Every day someone opens a robot's dirty-water tank, reaches in and rinses it. Design the cap for its mouth.

- Mouth: a 140 mm round hole in a flat 6 mm roof. The roof stays flat out to 80 mm from the centre.
- Above it, a screen closes down to 21 mm over the roof.
- Seal: a bought rubber sleeve that grips a round body of 132 mm, from 1 to 9 below the roof's surface. Its lip wipes the hole.
- In use the tank is under 18 kPa of suction.
- Lifted with one wet hand, no tools. Dropped now and then. Detergent.
- 400 a year.

The suction does the closing: 18 kPa on a 140 mm hole pulls down with 277 N. So there is no thread or latch, only a plug that lies in its hole.

I mould it in polypropylene, which shrugs off detergent and drops. It is a dish of 3 mm wall, 132 across for the sleeve and 14 deep. A rim of 150 rests on the roof, inside the flat. As a plain 3 mm disc with a free edge it would see 1.24 x 0.018 x 70² / 3² = 12 MPa, which PP stands.

The dish gives room for fingers under a low screen. A thin bar crosses it, level with the rim, to pinch and lift, and it stiffens the floor too. Nothing rises more than 3 mm above the roof. Bar and walls have draft toward one side, so the mould simply opens.

CAD program (CadQuery, mm):

```python
"""Tank cap."""

import cadquery as cq

MOUTH_D = 140
CAP_T = 3
CAP_RIM = 5
CAP_DEPTH = 14
CAP_GAP = 4


def turned(profile):
    """A solid of revolution about z from corners (radius, z)."""
    return cq.Workplane("XZ").polyline(profile).close().revolve(360, (0, 0, 0), (0, 1, 0))


def tank_cap_tool():
    """A dish with a bar across it for the hand; the suction holds it down."""
    r, rim = MOUTH_D / 2 - CAP_GAP, MOUTH_D / 2 + CAP_RIM
    body = (
        turned([(0, -CAP_DEPTH), (r - 0.25, -CAP_DEPTH), (r, 0), (rim - 0.1, 0), (rim, CAP_T), (0, CAP_T)])
        .faces("<Z").edges().fillet(4)
        .edges(cq.selectors.BoxSelector((-rim, -rim, -0.1), (rim, rim, 0.1))).fillet(0.8)
    )
    room = (
        turned([(0, CAP_T - CAP_DEPTH), (r - CAP_T - 0.25, CAP_T - CAP_DEPTH), (r - CAP_T + 0.05, CAP_T + 1), (0, CAP_T + 1)])
        .faces("<Z").edges().fillet(1.5)
    )
    bar = (
        cq.Workplane("YZ")
        .polyline([(-1.3, -CAP_DEPTH), (1.3, -CAP_DEPTH), (1, CAP_T + 1), (-1, CAP_T + 1)])
        .close()
        .extrude(MOUTH_D / 2 + 10, both=True)
    )
    return body, room.cut(bar)


body, room = tank_cap_tool()

result = body.cut(room)
```
